Two of these close a cup gripper from opposite sides, driven by one pinion. Datum: the pinion's axis, y along the stroke, z = 0 on the carriage's top.

- Pinion: module 1, 18 teeth, 20°, from z = −0.5 to 8.5. It drives this part on its +x side.
- Carriage: 20 mm wide, centred on x = 0, with four M3 threads, 3 mm deep, at x = ±7.5 and y = 58 and 68 when open. Its screws must not have to take the teeth's side thrust.
- A finger with a 6.03 mm shank is pressed in at x = 0, y = 66.
- Stroke: 22 mm toward the pinion.
- The second jaw is this part turned by 180° about the pinion. The two may never touch.
- A cover plate lies at z = 10.
- Driving force: 33 N, briefly 67 N.
- 3,000 a year.

One piece has to be rack, carriage plate and finger holder. It is milled from 7075, 8 mm thick, which leaves 2 mm under the cover plate. The tooth gaps are open at both faces, so a form cutter can run straight through. They are cut 0.1 mm wider than standard, for backlash.

Eleven whole gaps and one flank of a twelfth, at the rack's end, cover the stroke. Behind their roots 3.25 mm of metal is left. With the jaw open and 67 N on the teeth, the last root sees about (24 × 28 + 67 × 2.9) / 14 = 62 MPa.

The teeth push the rack away from the pinion, toward +x. A lip 1.5 mm high hooks over the carriage's far side at x = −10 and takes the thrust's force, but not its moment, because the teeth push far outside the lip's length. With the jaw open and driven outward, 24 × 63 + 67 × 9 = 2,115 N mm is left to the four screws, so the lip alone meets only half of that need. At 9 mm from their centre this is 59 N each, which friction holds from 59 / 0.15 = 390 N of preload. Tighten them to 1 N m: that gives about 1,700 N, and they clamp without being sheared. Their heads sink 4.5 mm.

The pad's inner edge runs at a slant to the rack. It stiffens the root of the arm and still clears the other jaw's rack end by about 1.3 mm when closed.

The model, in FreeCAD:

```python
"""Jaw."""

import math
import FreeCAD as App
import Part
from FreeCAD import Vector

CLEAR = {2: 2.4, 2.5: 2.9, 3: 3.4, 4: 4.5, 5: 5.5, 6: 6.6}
FINGER_Y = 66
FINGER_SHANK = 6
BEAM_HALF = 12
CARRIAGE_Y = 63
CARRIAGE_WIDE = 20
CARRIAGE_HOLES = (15, 10)
DATUM = 1.5
MODULE = 1
PINION_TEETH = 18
BACKLASH = 0.1
JAW, JAW_SINK, RACK_BACK, RACK_END, RACK_GAPS = 8, 4.5, 13.5, -5.5, range(-2, 10)
PINION_R = MODULE * PINION_TEETH / 2


def prism(points, z, height):
    """A closed polygon (x, y) at z, extruded upwards."""
    corners = [Vector(x, y, z) for x, y in points]
    return Part.Face(Part.makePolygon(corners + corners[:1])).extrude(Vector(0, 0, height))


def upright_edges(shape, chosen):
    """The blank's upright edges whose place (x, y) is chosen."""
    middle = (JAW - DATUM) / 2
    centres = [(e, e.CenterOfMass) for e in shape.Edges]
    return [e for e, c in centres if abs(c.z - middle) < 0.01 and chosen(c.x, c.y)]


def jaw_blank():
    """The blank: a pad on the carriage, and an arm that reaches past the pinion."""
    tips, near, far = PINION_R - MODULE, CARRIAGE_Y - 10, CARRIAGE_Y + 10
    blank = prism([(tips, RACK_END), (RACK_BACK, RACK_END), (RACK_BACK, far), (-BEAM_HALF, far), (-BEAM_HALF, near), (tips, near - 12)],
                  -DATUM, JAW + DATUM)
    blank = blank.makeFillet(6, upright_edges(blank, lambda x, y: math.hypot(x - tips, y - near + 12) < 0.01))
    return blank.makeFillet(3, upright_edges(blank, lambda x, y: x < 0 or y > FINGER_Y))


jaw = jaw_blank()
jaw = jaw.cut(Part.makeBox(2 * CARRIAGE_WIDE, 4 * CARRIAGE_Y, DATUM, Vector(-CARRIAGE_WIDE / 2, -2 * CARRIAGE_Y, -DATUM)))  # leaves the lip

half, slope = math.pi * MODULE / 4 + BACKLASH / 2, math.tan(math.radians(20))
gap = prism([(PINION_R + x, side * (half - slope * x)) for side, x in ((-1, -MODULE), (-1, 1.25 * MODULE), (1, 1.25 * MODULE), (1, -MODULE))],
            0, JAW)
jaw = jaw.cut([gap.translated(Vector(0, k * math.pi * MODULE, 0)) for k in RACK_GAPS])

# carriage screws
holes = []
for a in (-1, 1):
    for b in (-1, 1):
        x, y = a * CARRIAGE_HOLES[0] / 2, CARRIAGE_Y + b * CARRIAGE_HOLES[1] / 2
        holes.append(Part.makeCylinder(CLEAR[3] / 2, JAW, Vector(x, y, 0)))
        holes.append(Part.makeCylinder(6 / 2, JAW_SINK, Vector(x, y, JAW - JAW_SINK)))

# finger
holes.append(Part.makeCylinder(FINGER_SHANK / 2, JAW, Vector(0, FINGER_Y, 0)))

result = jaw.cut(holes)
Part.show(result)
```
